Design a 38 mm servo motor's front end, which holds the shaft's bearing and seal and bolts to a gearbox. The gearbox face is the datum, with a 30 H7 bore sealed by a 28.5 × 1 mm O-ring, and four M3 threads on a 45 mm circle at 45°, screwed from behind; a 22 × 4 mm seal sits foremost; a 19 × 5 mm bearing floats from 5 to 10 mm, behind a 1 mm wave washer, 0.3 mm shim and 1 mm circlip, and brings 87 N radially. At 14 mm it meets a frame that is 38 mm round but for two flats, 38 mm apart and 23.4 mm high, whose corners hold the tie screws; it brings a 34.93 × 1.5 mm spigot, a 2 mm pin (36 mm circle, 162°) and four M3 tie screws (37 mm circle, ±30° and ±150°), heads foremost; potted windings reach forward to 9.8 mm from 25.8 to 31.2 mm diameter, inside that to 10.8 mm. Yearly need: 20,000.

The piece joins three round fits that must share one axis: gearbox bore, seal and bearing. At 20,000 a year I die-cast it in A380, parted at the back of a 5 mm plate, and turn pilot, face, seal bore and bearing seat in one chucking.

- The pilot is 30 mm, 3 mm high. Its O-ring groove is 0.75 mm deep, so a 1 mm cord is squeezed by a quarter.
- The seal bore is 4.2 mm deep. The circlip groove starts 2.7 mm behind the face, which leaves 2.3 mm for clip, shim and washer.
- The bearing seat is 19.01 mm, so the outer ring can slide.
- A cored ring round the bearing boss makes room for the windings and leaves the boss 2.3 mm thick at its rim.
- Tie screw heads lie in pockets 3.3 mm deep, below the face.
- The neck is round between its screw lobes, so the gearbox screws can be reached from behind.
- The rear recess is 1.7 mm deep: 0.2 mm more than the spigot, for sealant.

The part in CadQuery (millimetres):

```python
"""Front flange."""

import cadquery as cq
from math import asin, cos, degrees, radians, sin, tan

FRAME = 38
LOBE_H = 11.7  # half the height of a flat
LOBE_SLOPE = 10
LOBE_R = 2
TIE_PCD = 37
TIE_ANGLES = (30, 150, 210, 330)
TIE_SEAT = 3.3  # depth of the heads' pockets
TIE_POCKET = 6.2
CLEAR = {2: 2.4, 2.5: 2.9, 3: 3.4}
LEAD_IN = 0.3
SPIGOT_D = 35
RECESS_H = 1.7
CAST_DRAFT, CORE_DRAFT = 1, 3
PIN_D = 2
PIN_PCD = 36
PIN_ANGLE = 162
PIN_HOLE_L = 4.5
PLATE_T, PLATE_R = 5, 2.5
PILOT_D, PILOT_H = 30, 3
MOUNT_PCD = 45
ORING_D = 28.5
ORING_GROOVE_W = 1.3
ORING_LAND = 0.8  # keeps the ring beyond the lead-in of the gearbox's bore
SEAL_D = 22
SEAL_FLOOR_AT = 1.2
FRONT_BEARING = (10, 19, 5)  # 6800
FRONT_BEARING_AT = 5
SEAT_PLAY = 0.01
WAVE_H = 1
SHIM_T = 0.3
CLIP_T, CLIP_SLOT = 1, 1.1  # DIN 472
FRONT_CLIP = (20, 4.1, 2.2, 2, 5)  # groove, lug, back, plier hole, gap
FRONT_CLIP_AT = FRONT_BEARING_AT - WAVE_H - SHIM_T - CLIP_T
FRONT_BOSS_D, FRONT_BOSS_AT = 23.6, 10.3
WELL_D, WELL_AT = 31.4, 5.5  # cored ring round the boss
FRAME_AT = 14


def polar(r, angle):
    return r * cos(radians(angle)), r * sin(radians(angle))


def lobe_y(x):
    """The height of a lobe's sloping face at x."""
    return LOBE_H + (FRAME / 2 - x) * tan(radians(LOBE_SLOPE))


def section():
    """The body's outline."""
    r = FRAME / 2
    crease = degrees(asin(lobe_y(0) * cos(radians(LOBE_SLOPE)) / r)) - LOBE_SLOPE
    x, y = polar(r, crease)
    return (
        cq.Sketch()
        .segment((x, -y), (r, -LOBE_H))
        .segment((r, -LOBE_H), (r, LOBE_H))
        .segment((r, LOBE_H), (x, y))
        .arc((x, y), (0.0, r), (-x, y))
        .segment((-x, y), (-r, LOBE_H))
        .segment((-r, LOBE_H), (-r, -LOBE_H))
        .segment((-r, -LOBE_H), (-x, -y))
        .arc((-x, -y), (0.0, -r), (x, -y))
        .assemble()
        .vertices()
        .fillet(LOBE_R)
        .reset()
    )


def revolved(points):
    """A closed outline of (radius, z) points, revolved about Z."""
    return cq.Workplane("XZ").polyline(points).close().revolve(360, (0, 0, 0), (0, 1, 0))


def flange_body():
    """Plate and neck as the die forms them, parted at the back of the plate."""
    parting = cq.Workplane("XY", origin=(0, 0, PLATE_T))
    outline = cq.Sketch().rect(FRAME, FRAME).vertices().fillet(PLATE_R).reset()
    plate = parting.placeSketch(outline).extrude(-PLATE_T, taper=CAST_DRAFT)
    neck = parting.placeSketch(section()).extrude(FRAME_AT - PLATE_T, taper=CAST_DRAFT)
    return plate.union(neck)


def flange_well(top):
    """The cored room for the front end windings, as (radius, z) points up to top."""
    lean = tan(radians(CORE_DRAFT))
    root = FRONT_BOSS_D / 2 + (FRONT_BOSS_AT - WELL_AT) * lean
    return [(0, FRONT_BOSS_AT), (FRONT_BOSS_D / 2, FRONT_BOSS_AT), (root - 0.8 * lean, WELL_AT + 0.8), (root + 0.8, WELL_AT), (WELL_D / 2 - 0.8, WELL_AT),
            (WELL_D / 2, WELL_AT + 0.8), (WELL_D / 2 + (top - WELL_AT) * lean, top), (0, top)]


def tie_pockets():
    """Pockets for the tie screws' heads, open to the flats."""
    centres = []
    for angle in TIE_ANGLES:
        x, y = polar(TIE_PCD / 2, angle)
        centres.append((x + (TIE_POCKET / 2 if x > 0 else -TIE_POCKET / 2), y))
    return cq.Workplane("XY").pushPoints(centres).slot2D(2 * TIE_POCKET, TIE_POCKET).extrude(TIE_SEAT)


pilot, seal, seat, groove, recess = PILOT_D / 2, SEAL_D / 2, (FRONT_BEARING[1] + SEAT_PLAY) / 2, FRONT_CLIP[0] / 2, SPIGOT_D / 2

flange = flange_body()
# pilot, with the O-ring's groove
flange = flange.union(revolved([
    (0, -PILOT_H), (pilot - LEAD_IN, -PILOT_H), (pilot, LEAD_IN - PILOT_H), (pilot, -ORING_LAND - ORING_GROOVE_W), (ORING_D / 2, -ORING_LAND - ORING_GROOVE_W),
    (ORING_D / 2, -ORING_LAND), (pilot, -ORING_LAND), (pilot, 0), (0, 0)]))
flange = flange.cut(revolved(flange_well(FRAME_AT)))
# seal bore, circlip groove and the floating bearing's seat
flange = flange.cut(revolved([
    (0, -PILOT_H), (seal + LEAD_IN, -PILOT_H), (seal, LEAD_IN - PILOT_H), (seal, SEAL_FLOOR_AT), (seat + LEAD_IN, SEAL_FLOOR_AT), (seat, SEAL_FLOOR_AT + LEAD_IN),
    (seat, FRONT_CLIP_AT), (groove, FRONT_CLIP_AT), (groove, FRONT_CLIP_AT + CLIP_SLOT), (seat, FRONT_CLIP_AT + CLIP_SLOT),
    (seat, FRONT_BOSS_AT - LEAD_IN), (seat + LEAD_IN, FRONT_BOSS_AT), (0, FRONT_BOSS_AT)]))
# recess for the frame's spigot
flange = flange.cut(revolved([
    (0, FRAME_AT - RECESS_H), (recess, FRAME_AT - RECESS_H), (recess, FRAME_AT - LEAD_IN), (recess + LEAD_IN, FRAME_AT), (0, FRAME_AT)]))
flange = flange.cut(tie_pockets())

tie_holes = cq.Workplane("XY").pushPoints([polar(TIE_PCD / 2, a) for a in TIE_ANGLES]).circle(CLEAR[3] / 2).extrude(FRAME_AT)
mount_holes = cq.Workplane("XY").polarArray(MOUNT_PCD / 2, 45, 360, 4).circle(CLEAR[3] / 2).extrude(FRAME_AT)
pin_hole = cq.Workplane("XY", origin=(0, 0, FRAME_AT)).pushPoints([polar(PIN_PCD / 2, PIN_ANGLE)]).circle(PIN_D / 2).extrude(-PIN_HOLE_L)

result = flange.cut(tie_holes).cut(mount_holes).cut(pin_hole)
```
